A 600/5 A measuring transformer needs the magnetic core that links its conductor to its winding. The conductor passes once through the middle.

- Support 2.5 V at 50 Hz in 119.5 turns, at 0.4 to 0.85 T.
- Take as little magnetising current as possible: the whole instrument may err by 0.5%.
- Saturate before five times rated current.
- Leave room for the insulation and wire around it: bore at least 78.2 mm, outside at most 90.6 mm, width at most 33 mm.
- It is enclosed in insulating caps and carries no load beyond its own weight.
- 50,000 a year.

Magnetising current is error, so the flux path must have no gap. Even 0.05 mm of air would take about 21 A of the 600 A. That rules out a cut core and leads to a ring wound from 0.3 mm grain-oriented strip, whose grain follows the flux all the way round.

The ring is 79 mm inside, 89 mm outside and 26 mm wide. With 95% of the section steel, 5 x 26 gives 124 mm², and 2.5 / (4.44 x 50 x 119.5 x 0.000124) = 0.76 T. Steel that saturates near 2.0 T does so at about 2.6 times rated current.

The strip is wound on a mandrel and its end spot-welded. Bending strains the steel and spoils its permeability, so the ring is annealed after winding, then varnished.

The part in CadQuery (millimetres):

```python
"""Core."""

import cadquery as cq

CORE_BORE = 79
CORE_OD = 89
CORE_W = 26
bore = CORE_BORE
outside = CORE_OD
height = CORE_W

result = (
    cq.Workplane("XY")
    .circle(outside / 2)
    .circle(bore / 2)
    .extrude(height)
)
```
